Three oil compensators hang on the flank of an underwater vehicle, across an opening through which a pump must sometimes be taken out. The beam that carries them is fixed to two welded tabs with M12 threads. From the forward lower thread, the others lie 60 mm up, 1,255 mm aft, and both. The compensators' feet are centred 365, 515 and 665 mm aft, at heights of 66, 28 and 66 mm, and each takes two M8 screws 75 mm to either side of its centre. A full compensator weighs about 7.4 kg; allow 2 g in any direction. The beam stays in sea water for weeks. Yearly need: four.

Because the pump comes out this way, the beam is bolted on and not welded. It is a flat 6061 bar profile, laser cut from 20 mm plate, 1,325 mm long and 120 mm high.

The load is small: 3 × 7.4 × 9.81 × 2 = 436 N. Sideways is the soft direction, and even with free ends and all of it at mid-span the bar bends only about 3 mm. The 20 mm thickness also gives the M8 screws full threads, tapped right through, so nobody has to hold a nut behind the beam. The six threads follow the staggered feet, which lets neighbouring feet pass above one another. Four 13.5 mm holes take the M12 bolts, 35 mm from the ends and 30 mm from the long edges.

The model, in build123d:

```python
"""Side beam. X runs aft and Y up; the forward lower M12 hole is at (-705, 400)."""

import math
from build123d import *

def grid(xs, ys):
    return [(x, y) for x in xs for y in ys]


def both(size, middle=0):
    return middle - size, middle + size


CLEAR = {3: 3.4, 6: 6.6, 8: 9, 10: 11, 12: 13.5, 16: 17.5, 20: 22}
PLATE = 20
Z = Vector(0, 0, 1)
CUT = Mode.SUBTRACT
SIDE_BEAM_XS, SIDE_BEAM_ZS, SIDE_BEAM_BOLTS = (-740, 585), (370, 490), grid((-705, 550), (400, 460))
COMPENSATOR, COMPENSATORS_AT = (120, 330), ((-340, 466), (-190, 428), (-40, 466))  # staggered so that their feet pass
EARS = 55


def outline(*corners):
    """A face inside corners (x, y), or (x, y, radius) where they are rounded."""
    marks = []
    for k, corner in enumerate(corners):
        here, radius = Vector(corner[:2]), sum(corner[2:])
        back, on = ((Vector(corners[(k + step) % len(corners)][:2]) - here).normalized() for step in (-1, 1))
        half = math.radians(back.get_angle(on)) / 2
        reach = radius / math.tan(half)
        marks.append((here + back * reach, here + (back + on).normalized() * (radius / math.sin(half) - radius), here + on * reach))
    return joined(marks)


def joined(arcs):
    """A face from three-point arcs, with lines between them."""
    edges = []
    for (a, b, c), following in zip(arcs, arcs[1:] + arcs[:1]):
        if (a - c).length > 1e-6:
            edges.append(Edge.make_three_point_arc(a, b, c))
        if (c - following[0]).length > 1e-6:
            edges.append(Edge.make_line(c, following[0]))
    return Face(Wire(edges))


def oblong(xs, ys, radius=0):
    return outline((xs[0], ys[0], radius), (xs[1], ys[0], radius), (xs[1], ys[1], radius), (xs[0], ys[1], radius))


def disc(d, at=(0, 0)):
    return Pos(*at) * Face(Wire.make_circle(d / 2))


def layer(faces, z0, z1, mode=Mode.ADD):
    """Extrudes faces from z0 to z1."""
    extrude([Pos(0, 0, z0) * face for face in (faces if isinstance(faces, list) else [faces])], z1 - z0, dir=Z, mode=mode)


def plate(face, thickness, *holes, windows=()):
    """A plate about z = 0, with windows and (diameter, places) patterns of through holes."""
    layer(face, *both(thickness / 2))
    cuts = [*windows, *(disc(d, at) for d, places in holes for at in places)]
    if cuts:
        layer(cuts, *both(thickness), CUT)


def ears(size):
    """Half the pitch of the two fixing screws of a can of that diameter."""
    return max(size[0] / 2 + 15, EARS)


with BuildPart() as beam:
    plate(oblong(SIDE_BEAM_XS, SIDE_BEAM_ZS, 10), PLATE, (CLEAR[12], SIDE_BEAM_BOLTS), (8, [(x + ear, z) for x, z in COMPENSATORS_AT for ear in both(ears(COMPENSATOR))]))

result = beam.part
```
